A small camera rides beside the hand of an underwater arm, with a lamp beyond it. This part closes the back of the camera's housing and carries both.

Datum: the shoulder against which the camera's body rests.
- The body, Ø28 outside, screws on from the front. It has a Ø24.5 seal seat, then an M24 × 1 thread, and reaches 14 mm over this part.
- On one side a stainless tube, Ø10 × 7 bore, comes from the hand; its axis is 9 mm behind the datum.
- On the opposite side a stainless link, Ø10 at its end, leads to the lamp; its axis is 14.5 mm behind.
- Both are welded on. Heat must not spoil the sealing shoulder.
- Wires for camera and lamp pass from the tube inside; the lamp's go on through the link.
- Sea water to 50 m. Its weight loads the wrist.
- 30 a year.

Two stainless tubes are welded to it, so the cap is turned from stainless 316.

The body behind the shoulder is Ø29 and 22 mm long. That length leaves 4 mm between the hand tube and the sealing shoulder, or 2.5 mm beside a 1.5 mm weld bead, and room for the link farther back.

Each tube sits in a Ø10.1 spot face, 1.2 mm deep, which locates it for welding. A Ø6 hole in each seat passes the wires, so camera and lamp share one dry space.

In front, a 13.6 mm spigot carries one O-ring groove and then the M24 × 1 thread, which stays on the dry side of the seal.

The spigot's bore is Ø18.5, but behind it the inside is opened to Ø24. This leaves a 2.5 mm wall round the welds, 1.3 mm under the tubes' ends in their spot faces, and takes about 25 g off the hand. The rear floor is also 2.5 mm.

The part in OpenSCAD (millimetres):

```openscad
/* Hand camera cap. Z = 0 is its rear face and +Z points to the front; the datum shoulder lies at z = 22. The hand's tube is on the -X side, the lamp's link on +X. */

$fn = 96;
eps = 0.01;

LEAD_IN = 0.5;  // chamfer on bores, spigots and shaft ends
SLIP = 0.1;  // play of a spigot or a welded stalk

RELIEF_WIDTH = 2;
RELIEF_DEPTH = 0.8;

// a sealed spigot: thread length, seat over thread diameter, groove places
SPIGOT_THREAD = 6;
SPIGOT_STEP = 0.5;
SPIGOT_FIRST = 1.3;
SPIGOT_PITCH = 4.4;

O_RING_WIDTH = 2.65;
O_RING_DEPTH = 1.65;

SEAT = 1.2;
LAMP_STALK_AT = 9.5;

SPY_CAP_D = 29;
SPY_CAP_LENGTH = 22;
SPY_SEAT = 24.5;
SPY_CAP_BORE = 18.5;
SPY_CAP_HOLLOW = 24;
CAP_FLOOR = 2.5;

// along the hand's axis
HAND_SPY_AT = 98;
HAND_LAMP_AT = 96;
HAND_STALK_AT = 111;

THIN_STALK_D = 10;
POD_WAY = 6;
SPY_STALK_AT = HAND_STALK_AT - HAND_SPY_AT;
SPY_LINK_AT = HAND_LAMP_AT + LAMP_STALK_AT - HAND_SPY_AT;


function toward(from, to, distance) = from + distance * (to - from) / norm(to - from);

// Half section for a revolve about Z. A corner is [diameter, z] or [diameter, z, chamfer].
module outline(corners) {
    plain = [for (c = corners) [c[0] / 2, c[1]]];
    n = len(plain);
    polygon([
        for (k = [0 : n - 1])
            each len(corners[k]) > 2
                ? [for (j = [k + n - 1, k + 1]) toward(plain[k], plain[j % n], corners[k][2])]
                : [plain[k]]
    ]);
}

// Touches a round of diameter d at height z, turned so far from +X; its Z points outwards.
module side(turn, d, z) {
    rotate([0, 0, turn]) translate([d / 2, 0, z]) rotate([0, 90, 0]) children();
}

// Spot face for a welded stalk or boss, and the way through the wall under it.
module branch(d, way, wall, seat = SEAT) {
    translate([0, 0, -seat]) cylinder(d = d + SLIP, h = seat + eps);
    translate([0, 0, -wall - way / 2]) cylinder(d = way, h = wall + way / 2 + eps);
}

function land(rings) = 1.2 + rings * SPIGOT_PITCH;

function spigot_length(rings) = land(rings) + RELIEF_WIDTH + SPIGOT_THREAD;

// Where the O-ring grooves of a spigot begin, from its shoulder.
function ring_places(rings) = [for (k = [0 : rings - 1]) SPIGOT_FIRST + k * SPIGOT_PITCH];

// Corners of O-ring grooves in a land that slides into this seat.
function grooved(seat, starts, play = SLIP) =
    let (top = seat - play, root = seat - 2 * O_RING_DEPTH)
    [for (s = starts) each [[top, s], [root, s], [root, s + O_RING_WIDTH], [top, s + O_RING_WIDTH]]];

// Corners of a wide groove that lightens a thick wall from inside.
function undercut(bore, d, start, end) = [[bore, start], [d, start], [d, end], [bore, end]];

function along(corners, z) = [for (c = corners) [c[0], z + c[1], if (len(c) > 2) c[2]]];

// Corners of a threaded spigot with O-rings, from its shoulder at z to its tip.
function spigot(seat, rings, z) =
    let (
        thread = seat - SPIGOT_STEP,
        end = land(rings),
        neck = thread - 2 * RELIEF_DEPTH
    )
    along([
        [seat - SLIP, 0],
        each grooved(seat, ring_places(rings)),
        [seat - SLIP, end],
        [neck, end],
        [neck, end + RELIEF_WIDTH],
        [thread, end + RELIEF_WIDTH],
        [thread, spigot_length(rings), LEAD_IN]
    ], z);

// The hand's caps are hollowed to the wall that their welds need.
module pod_cap_section(d, length, seat, bore, hollow) {
    outline([
        [0, 0],
        [d, 0, 1],
        [d, length, 0.3],
        each spigot(seat, 1, length),
        [bore, length + spigot_length(1), LEAD_IN],
        each undercut(bore, hollow, length - 1.5, CAP_FLOOR + 1),
        [bore, CAP_FLOOR],
        [0, CAP_FLOOR]
    ]);
}


difference() {
    rotate_extrude()
        pod_cap_section(SPY_CAP_D, SPY_CAP_LENGTH, SPY_SEAT, SPY_CAP_BORE, SPY_CAP_HOLLOW);
    side(180, SPY_CAP_D, SPY_STALK_AT) branch(THIN_STALK_D, POD_WAY, 7);
    side(0, SPY_CAP_D, SPY_LINK_AT) branch(THIN_STALK_D, POD_WAY, 7);
}
```
